- This is the small gear of the third reduction in a steering servo.
- Datum: top face of the lower bush, z 0, on the gear's axis.
- Bushes: bore 2.0 mm; the lower one goes down from z 0, the upper one up from z 5.8. Their seats end at z -2.4 and z 8.2. A chosen shim fills the upper gap to 0.05 mm.
- It drives a wheel of 36 teeth, module 0.4, shift -0.45, at 9 mm centres, from z 2.2 to 5.5; ratio 4:1.
- It is driven through a 2 mm thick hub from z 0 to 2, made to suit it, with 0.47 N m at stall.
- Loads at stall: 251 N on the teeth, 180 N on the upper bush.
- About 1,130 rpm unloaded, in grease; 1,500 needed each year.

Four to one against 36 teeth means nine teeth, and their root circle is only 2.96 mm. A bore for even a 2 mm pin would leave 0.48 mm of wall, so the gear is solid and carries its own journals.

They are 1.99 mm thick and 2.2 mm long, and stop short of the seat ends. The upper one bends with 180 N x 1.2 mm = 216 N mm, about 280 MPa, which hardened steel bears easily.

I turn it in one piece from 16MnCr5, hob it, case-harden it and grind the journals. A shift of 0.45 module keeps undercut small. Over the lowest 2 mm the teeth are turned down from 4.6 to 4.2 mm and press into a toothed hole in the hub. The torque then passes through nine teeth, not friction, and the full teeth seat on the hub.

The part in OpenSCAD (millimetres):

```openscad
// Second pinion. Solid, with a journal at each end: nine teeth leave no rim round a bore.

$fn = 96;

SMALL_EDGE = 0.2;
THINNING = 0.01;  // each tooth is this much thinner, for backlash

// Pinion 2
MODULE = 0.4;
TEETH = 9;
SHIFT = 0.45;
TIP_D = 4.6;
PRESSURE_ANGLE = 20;

FACE_3 = 3.3;
GEAR_GAP = 0.2;
THRUST_PROUD = 0.1;
BELL_ROOF = 2;
STUB_D = 4.2;
STUB_L = BELL_ROOF;
STUB_LEAD_IN = 0.15;

REAR_BUSH_BORE = 2;
JOURNAL_PLAY = 0.01;
REAR_JOURNAL_L = 2.2;
REAR_JOURNAL_D = REAR_BUSH_BORE - JOURNAL_PLAY;
PINION_2_L = BELL_ROOF + GEAR_GAP + FACE_3 + THRUST_PROUD;

ROOT_D = MODULE * (TEETH - 2.5 + 2 * SHIFT);
FOOT_D = ROOT_D + MODULE;
ARC_STEPS = 12;
eps = 0.01;

function polar(radius, angle) = radius * [cos(angle), sin(angle)];

// Arc from a through b to c, less than half a turn, without its last point.
function arc(a, b, c) =
    let (u = b - a, v = c - a,
         uu = u * u, vv = v * v,
         centre = a + [v.y * uu - u.y * vv, u.x * vv - v.x * uu] / (2 * cross(u, v)),
         from = a - centre, to = c - centre,
         start = atan2(from.y, from.x),
         sweep = atan2(cross(from, to), from * to))
    [for (i = [0 : ARC_STEPS - 1]) centre + polar(norm(from), start + sweep * i / ARC_STEPS)];

function involute(a) = tan(a) * 180 / PI - a;

// Half the tooth's angle at radius r.
function half_tooth(r) =
    let (base_r = MODULE * TEETH / 2 * cos(PRESSURE_ANGLE),
         at_base = (90 + (2 * SHIFT * tan(PRESSURE_ANGLE) - THINNING / MODULE) * 180 / PI) / TEETH
                   + involute(PRESSURE_ANGLE))
    at_base - involute(acos(min(1, base_r / r)));

// Involute teeth with round roots, the first one on +x.
module toothed() {
    pitch = 360 / TEETH;
    foot_r = FOOT_D / 2;
    middle_r = (FOOT_D + TIP_D) / 4;
    tip_r = TIP_D / 2;
    foot = half_tooth(foot_r);
    middle = half_tooth(middle_r);
    tip = half_tooth(tip_r);

    polygon([for (k = [0 : TEETH - 1]) let (a = k * pitch) each concat(
        arc(polar(foot_r, a - foot), polar(middle_r, a - middle), polar(tip_r, a - tip)),
        arc(polar(tip_r, a - tip), polar(tip_r, a), polar(tip_r, a + tip)),
        arc(polar(tip_r, a + tip), polar(middle_r, a + middle), polar(foot_r, a + foot)),
        arc(polar(foot_r, a + foot), polar(ROOT_D / 2, a + pitch / 2), polar(foot_r, a + pitch - foot))
    )]);
}

module stubbed_pinion() {
    difference() {
        linear_extrude(PINION_2_L) toothed();
        // The stub: teeth turned down, with a lead-in
        rotate_extrude()
            polygon([
                [STUB_D / 2 - STUB_LEAD_IN - eps, -eps],
                [TIP_D, -eps],
                [TIP_D, STUB_L],
                [STUB_D / 2, STUB_L],
                [STUB_D / 2, STUB_LEAD_IN]
            ]);
    }
}

module journals() {
    r = REAR_JOURNAL_D / 2;
    bottom = -REAR_JOURNAL_L;
    top = PINION_2_L + REAR_JOURNAL_L;
    rotate_extrude()
        polygon([
            [0, bottom],
            [r - SMALL_EDGE, bottom],
            [r, bottom + SMALL_EDGE],
            [r, top - SMALL_EDGE],
            [r - SMALL_EDGE, top],
            [0, top]
        ]);
}

union() {
    stubbed_pinion();
    journals();
}
```
